We need the member that runs between the fixed outer rail and the server's inner rail in a rack slide. Measure x back from the front post, y from the centre line, z inward from the outer rail's back.

- 3 mm balls at z 5.6: y ±17.5 toward the outer rail, ±11.7 toward the inner.
- Outer web z 0 to 1; inner web z 8.5 to 9.5.
- Home: outer rail's stops at x 574; inner rail ends at 569.
- It travels out 215 mm, to a 10 mm wide tab ending at x 285, z 1.75.
- The inner cage may creep back to x 405.
- A 6 mm stud shank at x 42. A leaf rooted at x 533 to 555 drops two teeth through at x 474 to 481, y ±8.3; a fingertip must lift it at x 462. A 7 mm wide detent leaf rises at x 569.

Right out, 312 N acts 243 mm ahead of the post; the front outer ball is at x 39. 100,000 a year.

The section is the same all along, so I roll it from 1 mm S355 strip and zinc plate it. Each side folds up, over and down again, giving one raceway for the inner balls and one for the outer, back to back. Arcs of 1.55 mm radius wrap the 3 mm balls, so nothing parts sideways.

The moment of 312 N x 282 mm = 88 N·m makes 220 MPa on about 400 mm³, under the 355 MPa yield. The flanges may still set a little at the end balls.

The stops are tabs of the web itself. One, 10 mm wide, bends 12 degrees down and meets the outer rail's tab end to end. Another stops the cage, and the upturned rear end stops the inner rail. All are bent after the cage is in, as the last two would bar its way.

The leaf's two rivet holes are countersunk underneath, for flush heads. A slot passes the teeth, a 12 mm square well admits the fingertip, and a notch clears the detent leaf.

The model, in FreeCAD:

```python
"""Middle rail. Here x runs forward from the front post, so the brief's distances back from it are negative."""

import FreeCAD as App
import Part
from FreeCAD import Vector
from math import cos, radians, sin, tan

RAIL_T = 1
TIGHT_R = 0.8
NOTCH, TAB_GAP = 1.5, 1.2  # reliefs, and slots round the rails' tabs
THICKNESS = 9.5
HEIGHT = 40
PLAY = 0.15
BALL_D, RACE_R, FLANK = 3, 1.55, 30  # a raceway wraps its balls by FLANK each way
BALL_Z, MIDDLE_Z = 5.6, 2.5  # ball rows, and the middle web's underside
LIP = 2.2
HEM = 3.05
HEM_GAP = 0.8
RACE_DEPTH = BALL_D / 2 + RAIL_T  # from a ball's middle to the back of its raceway
OUTER_BALL_Y = HEIGHT / 2 - RACE_DEPTH
INNER_BALL_Y = OUTER_BALL_Y - 2 * RACE_DEPTH - HEM_GAP
PRELOAD = {OUTER_BALL_Y: 0.03, INNER_BALL_Y: 0.005}
MIDDLE_FRONT = -32
MIDDLE_L = 542
INNER_FRONT = -19
INNER_L = 550
INNER_STROKE = 322
INNER_CAGE_L = 185
GUIDE_L = 27
INNER_CAGE_X = MIDDLE_FRONT - GUIDE_L - INNER_STROKE / 2
RIVET_HOLE = 3.1
SINK_D = 4.4
SYNC_X = -533
SYNC_RIVETS = (-6, -16)
KNEE_X = 65
TEETH_X = 56
TEETH_L = 6
TEETH_Y = 8.3
TEETH_RAKE = 0.5
WELL = 12
STOP_X, STOP_L, STOP_W, STOP_ANGLE, TAB_W = -500, 6, 10, 12, 6  # the middle rail's lug ends at STOP_X
HOME_L = 4.5
MIDDLE_HOME_W = 20
DETENT_X = -569
DETENT_W = 7
LOCK_STUD_X = MIDDLE_FRONT - 10
LOCK_SHANK = 6


def side(corners, t):
    """Points along the left face of a sheet: its start, the start, middle and end of each bend, its end."""
    points = [Vector(c[0], 0, c[1]) for c in corners]
    ways = [(q - p).normalize() for p, q in zip(points, points[1:])]
    offsets = [Vector(-w.z, 0, w.x) * (t / 2) for w in ways]
    face = [points[0] + offsets[0]]
    for i in range(1, len(corners) - 1):
        a, b = ways[i - 1], ways[i]
        radius, turn = corners[i][2] + t / 2, a.getAngle(b)
        setback = radius * tan(turn / 2)
        middle = points[i] + (b - a).normalize() * (radius * (1 / cos(turn / 2) - 1))
        face += [points[i] - a * setback + offsets[i - 1],
                 middle + (offsets[i - 1] + offsets[i]).normalize() * (t / 2),
                 points[i] + b * setback + offsets[i]]
    face.append(points[-1] + offsets[-1])
    return face


def strip(corners, t):
    """Section of sheet in the XZ plane along a middle line; an end is (u, v), a corner (u, v, inside radius)."""
    left, right = side(corners, t), side(corners[::-1], t)
    edges = []
    for face, after in ((left, right[0]), (right, left[0])):
        start = face[0]
        for a, middle, b in zip(face[1:-1:3], face[2:-1:3], face[3:-1:3]):
            edges += [Part.LineSegment(start, a).toShape(), Part.Arc(a, middle, b).toShape()]
            start = b
        edges += [Part.LineSegment(start, face[-1]).toShape(), Part.LineSegment(face[-1], after).toShape()]
    return Part.Face(Part.Wire(edges))


def channel(half, t):
    """Symmetric section in the YZ plane from the corners of one half."""
    section = strip([(-y, *rest) for y, *rest in reversed(half)] + half, t)
    return section.rotated(Vector(0, 0, 0), Vector(0, 0, 1), 90)


def rounded(length, width, radius, height):
    """Block with rounded upright edges, standing on z = 0."""
    block = Part.makeBox(length, width, height, Vector(-length / 2, -width / 2, 0))
    upright = [e for e in block.Edges if abs(e.Vertexes[0].Z - e.Vertexes[1].Z) > height / 2]
    return block.makeFillet(radius, upright)


def race(ball_y, side, z):
    """Point on the flank of a raceway that lies outside (side 1) or inside (-1) its balls."""
    apex = RACE_DEPTH - PRELOAD[ball_y] - RAIL_T / 2 + (RACE_R + RAIL_T / 2) * (1 / cos(radians(FLANK)) - 1)
    return ball_y + side * (apex - abs(z - BALL_Z) * tan(radians(FLANK))), z


def stop(end, way, angle=STOP_ANGLE, width=TAB_W, length=STOP_L):
    """A shallow tab whose square end stands at x = end."""
    return end - way * length * cos(radians(angle)), 0, way, length, angle, width


def with_tabs(rail, web_z, tabs):
    """Frees tabs (x and y of the corner, way along x, length, angle, width) in a web, and bends them."""
    z, radius = web_z + RAIL_T / 2, TIGHT_R + RAIL_T / 2
    for x, y, way, length, angle, width in tabs:
        turn = radians(abs(angle))
        setback = radius * tan(turn / 2)
        root, blank = x - way * (setback + TIGHT_R), TIGHT_R + turn * radius + length - setback
        slot = rounded(blank + TAB_GAP, width + 2 * TAB_GAP, RAIL_T / 2, RAIL_T)
        rail = rail.cut(slot.translated(Vector(root + way * (blank + TAB_GAP) / 2, y, web_z)))
        tip = x + way * length * cos(turn), z + length * sin(radians(angle))
        section = strip([(root, z), (x, z, TIGHT_R), tip], RAIL_T)
        rail = rail.fuse(section.translated(Vector(0, y - width / 2, 0)).extrude(Vector(0, width, 0)))
    return rail


half = [(*race(INNER_BALL_Y, 1, MIDDLE_Z + RAIL_T / 2), TIGHT_R), (*race(INNER_BALL_Y, 1, BALL_Z), RACE_R),
        (*race(INNER_BALL_Y, 1, BALL_Z + HEM), TIGHT_R), (*race(OUTER_BALL_Y, -1, BALL_Z + HEM), TIGHT_R),
        (*race(OUTER_BALL_Y, -1, BALL_Z), RACE_R), race(OUTER_BALL_Y, -1, BALL_Z - LIP)]
rail = channel(half, RAIL_T).translated(Vector(MIDDLE_FRONT, 0, 0)).extrude(Vector(-MIDDLE_L, 0, 0))

lock_hole = Part.makeCylinder(LOCK_SHANK / 2 + 0.05, RAIL_T, Vector(LOCK_STUD_X, 0, MIDDLE_Z))
teeth_slot = rounded(TEETH_L + 2 * TEETH_RAKE + 0.4, 2 * TEETH_Y + 1.8, RAIL_T / 2, RAIL_T)  # the teeth pass here
well = rounded(WELL, WELL, 3, RAIL_T)  # lets a fingertip under the leaf's nose, to stow the bare middle rail
rail = (
    rail.cut(lock_hole)
    .cut(teeth_slot.translated(Vector(SYNC_X + TEETH_X - TEETH_RAKE, 0, MIDDLE_Z)))
    .cut(well.translated(Vector(SYNC_X + KNEE_X + WELL / 2, 0, MIDDLE_Z)))
)

for x in SYNC_RIVETS:
    underside = Vector(SYNC_X + x, 0, MIDDLE_Z)
    rail = rail.cut(Part.makeCylinder(RIVET_HOLE / 2, RAIL_T, underside))
    rail = rail.cut(Part.makeCone(SINK_D / 2, 0, SINK_D / 2, underside))

tabs = [stop(STOP_X, 1, -STOP_ANGLE, STOP_W),  # meets the outer rail's stop
        stop(INNER_CAGE_X - INNER_CAGE_L - PLAY, 1, 9),  # stops the inner cage
        (INNER_FRONT - INNER_L - RAIL_T / 2, 0, -1, HOME_L, 90, MIDDLE_HOME_W)]  # stops the inner rail home
detent_room = rounded(15, DETENT_W + NOTCH, 1, THICKNESS)  # room for the detent leaf

result = with_tabs(rail, MIDDLE_Z, tabs).cut(detent_room.translated(Vector(DETENT_X, 0, 0))).removeSplitter()
Part.show(result)
```
